This is the metal shell of an E14 lampholder that hangs from its top and carries a shade. Datum: the shade's upper face, plus upward.

- Bought insert: 29.6 mm across from +5.5 to +32, and 22.6 mm below that, running out of the bottom. Two opposite lugs, 3.6 mm wide, reach 15.7 mm from the axis at +28.1 to +30.
- An earth plate, 31.6 mm across, lies on the rim at +32.4. Two cap tabs, 3.7 mm wide, reach 1.9 mm below the rim, above the lugs.
- A closing ring, M33 × 1, comes down to +27.5.
- A 3.5 mm switch stem passes the wall at +19, square to the lugs.
- A pressed ring, 4 mm high with a 28.55 mm bore, sits on the shade.
- Shade: 0.5 mm sheet, 29 mm hole, held from below by a ring with the standard 28 × 2 thread, its top recessed 29 mm across and 1 mm deep.

A tug puts 60 N through it. It is visible, gold-coloured metal. We need 30,000 a year.

I turn the body from C360 brass tube, then notch, drill, polish and lacquer it. Only the visible outside gets lacquer: the rim stays bare, since the earth plate earths the body there. Its outside is 33 mm, which carries the closing ring's thread directly.

A 30 mm bore stops at +5.5 to form the insert's shoulder; a 23 mm bore lets the skirt through. Two notches, 4 mm wide and 4.5 mm deep, take the lugs with the cap's tabs above them, so one cut stops both from turning.

Below the 33 mm shoulder at +4 is a 28.6 mm seat. It is 0.05 mm over the ring's bore for the press fit, and runs on to -1 to centre the shade with 0.4 mm of play. The shade ring's recess clears its end by 0.5 mm. Then comes a 25.4 mm relief for the threading tool, and 7 mm of 28 × 2 thread.

The wall is thinnest at the root of the closing ring's thread, about 0.9 mm, and the notches cut it there. At 60 N it sees 60 / 79 mm² = 0.8 MPa. The switch stem has a 4.5 mm hole, 0.5 mm clear all round.

CAD program (CadQuery, mm):

```python
"""Holder body."""

import cadquery as cq

LEAD_IN = 0.6
BODY_D, RING_D, KNURL_H = 33, 38, 4  # the upper ring runs on M33 x 1
BODY_TOP, BODY_BORE, BODY_FLOOR = 32.4, 30, 5.5
SEAT_D = 28.6
SEAT_END = -1
SKIRT_D = 28
SKIRT_END, SKIRT_BORE, SKIRT_RELIEF_D, SKIRT_RELIEF_L = -11, 23, 25.4, 3
NOTCH_W = 4
NOTCH_H = 4.5
KEY_Z = 19
KEY_HOLE = 4.5

body = (
    cq.Workplane("XY", origin=(0, 0, SKIRT_END))
    .circle(SKIRT_D / 2)
    .extrude(SEAT_END - SKIRT_RELIEF_L - SKIRT_END)
    .faces(">Z").workplane()
    .circle(SKIRT_RELIEF_D / 2)
    .extrude(SKIRT_RELIEF_L)
    .faces(">Z").workplane()
    .circle(SEAT_D / 2)
    .extrude(KNURL_H - SEAT_END)
    .faces(">Z").workplane()
    .circle(BODY_D / 2)
    .extrude(BODY_TOP - KNURL_H)
)
body = body.faces("<Z").edges().chamfer(2 * LEAD_IN)
body = body.faces(">Z").edges().chamfer(LEAD_IN)
body = (
    body.faces(">Z").workplane()
    .cboreHole(SKIRT_BORE, BODY_BORE, BODY_TOP - BODY_FLOOR)
)

notch = (
    cq.Workplane("XY", origin=(0, 0, BODY_TOP))
    .rect(NOTCH_W, RING_D)
    .extrude(-NOTCH_H)
)
key_hole = (
    cq.Workplane("YZ", origin=(0, 0, KEY_Z))
    .circle(KEY_HOLE / 2)
    .extrude(BODY_D)
)

result = body.cut(notch).cut(key_hole)
```
